This part carries and turns the cup of a watch winder. Datum: z = 0 at the top of the collar that holds its bearings; z upwards along the axis; mm.

- Two oiled bronze bushes, bore 8: z 2 to -6 and z -9 to -17, flanges at the outer ends.
- Drive wheel: z -21.7 to -17.3. Cup hub: from z 4.5 up, its seat at 13.5. Both have bores 8.06 round with two flats 6.08 apart.
- Cup held by an M3 x 10 screw from above, which reaches down to z 8.
- Held endwise both ways by DIN 6799 clips, size 6.
- Nothing below z -24.5.
- Loads: 40 N mm running; up to about 0.9 N m if the cup is forced; 20 N at any slant on the cup's rim, 61 off the axis and at z 59, when a hand presses it.
- Up to 8 rpm, indoors; 10,000 a year.

The hand's press rules. Its lever to the clip groove above the upper bush is at most 83 mm: 20 x 83 = 1,660 N mm. The groove is the weakest place, 6 mm across: 1,660 / 21.2 = 78 MPa, which free-cutting steel carries easily. That steel also turns, mills and taps quickly.

The body is ground to 7.98 mm to run in the bushes, and is 37.3 mm long. Two flats 6 mm apart are milled at each end, for the wheel and for the cup. The upper pair starts 0.5 mm below the hub, so the cup seats on the shaft's end and not on the shoulders.

Grooves 0.8 mm wide take the clips. The upper clip rests on the upper bush's flange and carries the thrust; the lower one keeps the wheel on. The top is drilled 11 mm deep and tapped M3 for 8 mm, of which the screw uses 5.5 mm. Both ends are chamfered 0.4 mm for assembly.

The part in OpenSCAD (millimetres):

```openscad
// Shaft.

$fn = 96;
eps = 0.01;

SKIN = 2;
CUP_FLOOR = 13.5;
HUB_FOOT = 4.5;
FACE = 4;
HUB_PROUD = 0.4;
END_PLAY = 0.3;
COLLAR_TOP = 0;
PLATE_TOP = -13;
BUSH_T = 2;
PLATE = PLATE_TOP - SKIN;
OUTPUT_Z = PLATE - BUSH_T - END_PLAY - HUB_PROUD - FACE;  // the drive wheel's underside
SHAFT_D = 7.98;
SHAFT_FLAT = 3;
GROOVE_D = 6;
GROOVE_W = 0.8;
SHAFT_CHAMFER = 0.4;
SHAFT_TAP = 8;
SHAFT_DRILL = 11;
GROOVES = [OUTPUT_Z - GROOVE_W - 0.1, COLLAR_TOP + BUSH_T];
SHAFT_FOOT = GROOVES[0] - 1.2;
FLATS = [
    [SHAFT_FOOT - eps, PLATE - BUSH_T - END_PLAY],
    [HUB_FOOT - 0.5, CUP_FLOOR + eps]
];

// A tapped hole over a drilled one with its point, from z = 0 down.
module tapped_hole(d, drill, tap, depth) {
    point = drill / 2 / tan(59);
    rotate_extrude()
        polygon([
            [0, eps],
            [d / 2, eps],
            [d / 2, -tap],
            [drill / 2, -tap],
            [drill / 2, point - depth],
            [0, -depth]
        ]);
}

module blank() {
    length = CUP_FLOOR - SHAFT_FOOT;
    translate([0, 0, SHAFT_FOOT])
        hull() {
            cylinder(d = SHAFT_D - 2 * SHAFT_CHAMFER, h = length);
            translate([0, 0, SHAFT_CHAMFER])
                cylinder(d = SHAFT_D, h = length - 2 * SHAFT_CHAMFER);
        }
}

module groove() {
    linear_extrude(GROOVE_W)
        difference() {
            circle(r = SHAFT_D);
            circle(d = GROOVE_D);
        }
}

module flats(height) {
    for (side = [0, 1])
        mirror([side, 0, 0])
            translate([SHAFT_FLAT, -SHAFT_D, 0])
                cube([SHAFT_D - SHAFT_FLAT, 2 * SHAFT_D, height]);
}

module shaft() {
    difference() {
        blank();

        for (z = GROOVES)
            translate([0, 0, z])
                groove();

        for (flat = FLATS)
            translate([0, 0, flat[0]])
                flats(flat[1] - flat[0]);

        translate([0, 0, CUP_FLOOR])
            tapped_hole(3, 2.5, SHAFT_TAP, SHAFT_DRILL);  // M3
    }
}

shaft();
```
